Inside a dry drum on an underwater vehicle, this part carries a 38 mm square camera and its floodlight, 10 W of heat together, and tilts them 110° each way about a fixed axle; 100 are needed a year. From the middle of the axis, two ball bearings, 16 mm outside and 5 mm wide, begin 16 mm to each side with a spacer between them, a 3 mm thick gear, with a recess 1.6 mm deep for the end of the bearing there, is screwed on at 19.5 mm on one side with three M2.5 screws at 11 mm radius, and the drum's walls stand at 23.5 mm. The camera and a 2 mm plate under it take four M2 screws on a 34 mm square facing forward, and on the side away from the gear a 3 mm stop pin at 17 mm radius, opposite the camera, reaches in to 19.5 mm.

One block has to hold two bearings in line, lead heat to the axle and meet the stop. I mill it from 6061: a 27 mm hub with a flat, 39 mm wide seat for the camera, 11.5 mm ahead of the axis.

Both bearings sit in a single 16 mm bore, cut from the gear's end, so they can't be out of line. At the far end a lip of 13.6 mm stops the outer ring; the gear closes the near end. The lip ends at 22.8 mm, 0.7 mm from the wall.

The stop costs no extra piece. Beyond 19 mm the outline is cut back to a face 8 mm ahead of the axis, and the pin swings in that step with 0.5 mm beneath it. It meets the face where cos a = -6.5 / 17, at 112.5°, just outside the travel.

The M2 threads are 6.6 mm deep, and the three gear threads 5.8 mm.

The model, in FreeCAD:

```python
"""Camera carrier."""

import math

import FreeCAD as App
import Part
from FreeCAD import Vector

PITCH = {2: 0.4, 2.5: 0.45, 3: 0.5, 4: 0.7, 5: 0.8, 6: 1, 8: 1.25}
BEARING_OD = 16
BEARING_W = 5
BEARING_Z = 16
BEARING_LIP = 13.6
GEAR_W = 3
GEAR_Z = -22.5
GEAR_SCREW_R = 11
STOP_FACE = 8
CAMERA_HOLES = 34
CARRIER_HUB, CARRIER_FLAT, CARRIER_W, CARRIER_STEP, CARRIER_END = 27, 11.5, 39, 19, 22.8
SIDES = (-1, 1)
FLIP = App.Placement(Vector(0, 0, 0), App.Rotation(Vector(1, 0, 0), 180))


def sin(angle):
    return math.sin(math.radians(angle))


def cos(angle):
    return math.cos(math.radians(angle))


def tan(angle):
    return math.tan(math.radians(angle))


def pos(x, y, z):
    return App.Placement(Vector(x, y, z), App.Rotation())


def ring_of(radius, count):
    return [(radius * cos(360 * k / count), radius * sin(360 * k / count)) for k in range(count)]


def both_sides(half):
    return [*half, *[(x, -y, *rest) for x, y, *rest in reversed(half)]]


GEAR_HOLES = ring_of(GEAR_SCREW_R, 3)
CAMERA_SCREWS = [(a * CAMERA_HOLES / 2, b * CAMERA_HOLES / 2) for a in SIDES for b in SIDES]
FORWARD = App.Placement(Vector(0, 0, 0), App.Rotation(Vector(0, 1, 0), -90))  # turns z to the camera's line of sight, the carrier's -x


def drill_depth(d, depth):
    """How deep the tap drill's full diameter goes under a thread."""
    return depth + 1.6 * PITCH[d]


def tapped_hole(d, depth):
    """A blind thread from z = 0 down, over its tap drill's hole."""
    core, floor = (d - PITCH[d]) / 2, drill_depth(d, depth)
    tip = core * tan(20)
    thread = Part.makeCylinder(d / 2, depth, Vector(0, 0, -depth))
    drill = Part.makeCylinder(core, floor - depth, Vector(0, 0, -floor))
    point = Part.makeCone(0, core, tip, Vector(0, 0, -floor - tip))
    return thread.multiFuse([drill, point])


def belt_plan(circles, z):
    """An outline stretched round circles (x, y, radius), anticlockwise; a negative radius is a hollow."""
    wheels = [(Vector(x, y, z), r) for x, y, r in circles]
    normals = []
    for (a, ra), (b, rb) in zip(wheels, wheels[1:] + wheels[:1]):
        turn = App.Rotation(Vector(0, 0, 1), -math.degrees(math.acos((ra - rb) / (b - a).Length)))
        normals.append(turn.multVec((b - a).normalize()))
    edges = []
    for k, (centre, r) in enumerate(wheels):
        before, after, (following, next_r) = normals[k - 1], normals[k], wheels[(k + 1) % len(wheels)]
        middle = (before + after).normalize()
        edges.append(Part.Arc(centre + before * r, centre + middle * r, centre + after * r).toShape())
        edges.append(Part.LineSegment(centre + after * r, following + after * next_r).toShape())
    return Part.Face(Part.Wire(edges))


def step_plan(z):
    """The plan of the step round the hub, rounded where the hub meets the stop face."""
    hub, fillet = CARRIER_HUB / 2 - 0.5, 1.8
    x = fillet - STOP_FACE
    y = math.sqrt((hub + fillet) ** 2 - x ** 2)
    upper, lower = Vector(x, y, z), Vector(x, -y, z)
    to_hub = Vector(-x, -y, 0).normalize()
    to_corner = (to_hub + Vector(-1, 0, 0)).normalize()

    def mirrored(v):
        return Vector(v.x, -v.y, v.z)

    upper_face, upper_hub = Vector(-STOP_FACE, y, z), upper + to_hub * fillet
    lower_face, lower_hub = mirrored(upper_face), mirrored(upper_hub)
    far = CARRIER_W - STOP_FACE
    sides = Part.makePolygon([
        lower_face,
        Vector(-STOP_FACE, -CARRIER_W, z),
        Vector(far, -CARRIER_W, z),
        Vector(far, CARRIER_W, z),
        Vector(-STOP_FACE, CARRIER_W, z),
        upper_face,
    ])
    arcs = [
        Part.Arc(upper_face, upper + to_corner * fillet, upper_hub).toShape(),
        Part.Arc(upper_hub, Vector(hub, 0, z), lower_hub).toShape(),
        Part.Arc(lower_hub, lower + mirrored(to_corner) * fillet, lower_face).toShape(),
    ]
    return Part.Face(Part.Wire(sides.Edges + arcs))


low, corner = GEAR_Z + GEAR_W, CARRIER_W / 2 - 2
plan = belt_plan([(0, 0, CARRIER_HUB / 2), *both_sides([(-4, corner, 2), (2 - CARRIER_FLAT, corner, 2)])], low)
carrier = plan.extrude(Vector(0, 0, CARRIER_END - low))

# the stop pin swings in this step
step = step_plan(CARRIER_STEP).extrude(Vector(0, 0, CARRIER_END - CARRIER_STEP))
carrier = carrier.cut(step)

lip_z = BEARING_Z + BEARING_W
lead_in = Part.makeCone(BEARING_OD / 2 + 0.3, BEARING_OD / 2, 0.3, Vector(0, 0, low))
seat = Part.makeCylinder(BEARING_OD / 2, lip_z - low - 0.3, Vector(0, 0, low + 0.3))
lip = Part.makeCylinder(BEARING_LIP / 2, CARRIER_END - lip_z, Vector(0, 0, lip_z))
carrier = carrier.cut(lead_in.multiFuse([seat, lip]))

camera_hole = tapped_hole(2, 6.6)
for x, y in CAMERA_SCREWS:
    carrier = carrier.cut(camera_hole.transformed((FORWARD * pos(x, y, CARRIER_FLAT)).toMatrix()))

gear_hole = tapped_hole(2.5, 5.8)
for x, y in GEAR_HOLES:
    carrier = carrier.cut(gear_hole.transformed((pos(x, y, low) * FLIP).toMatrix()))

result = carrier.removeSplitter()
Part.show(result)
```
